What the user of a parts washer holds and aims: the end piece of a flexible spout.

- It goes on the plain end of a chromed stainless steel gooseneck hose, 12 mm outside and 9.5 mm inside, and must not come off when the spout is pulled about by it.
- The pump delivers about 10 L/min of water-based cleaner at low pressure. The stream should leave at under 4 m/s, so that it doesn't splash, and fine grit must pass.
- Wet hands, oil and knocks against steel parts.
- It should match the hose in looks.
- 20,000 a year.

The piece is round throughout, so it is turned, drilled and parted off from bar in one chucking. Brass C360 cuts fast, solders to the hose and takes the same chrome.

The stream sets the bore. At 10 L/min, 167 cm³/s through an 8 mm hole (50 mm²) leaves at 3.3 m/s, under the limit. The bore is straight, with no ledge for grit past the entry.

The hose goes into a socket 12.1 mm wide and 12 mm deep, with 0.05 mm a side for solder. It stops on the shoulder where the 8 mm bore begins. The socket and the hose's end are kept free of chrome so that the solder wets them. The hose's stainless steel also needs an acid flux, which is rinsed off afterwards.

Outside, the nozzle is 14 mm in diameter over 16 mm, which gives the fingers a grip and the socket a wall of about 1 mm. It then tapers to 10 mm at the tip. The whole piece is 30 mm long.

The part in OpenSCAD (millimetres):

```openscad
// Nozzle.

$fn = 96;

hose_d = 12;
socket_d = hose_d + 0.1;
nozzle_d = 14;
nozzle_l = 30;
nozzle_grip = 12;
nozzle_neck = 4;
nozzle_tip = 10;
nozzle_bore = 8;

module nozzle() {
    rotate_extrude()
        polygon([
            [socket_d / 2, -nozzle_grip],
            [nozzle_d / 2, -nozzle_grip],
            [nozzle_d / 2, nozzle_neck],
            [nozzle_tip / 2, nozzle_l - nozzle_grip],
            [nozzle_bore / 2, nozzle_l - nozzle_grip],
            [nozzle_bore / 2, 0],
            [socket_d / 2, 0]
        ]);
}

nozzle();
```
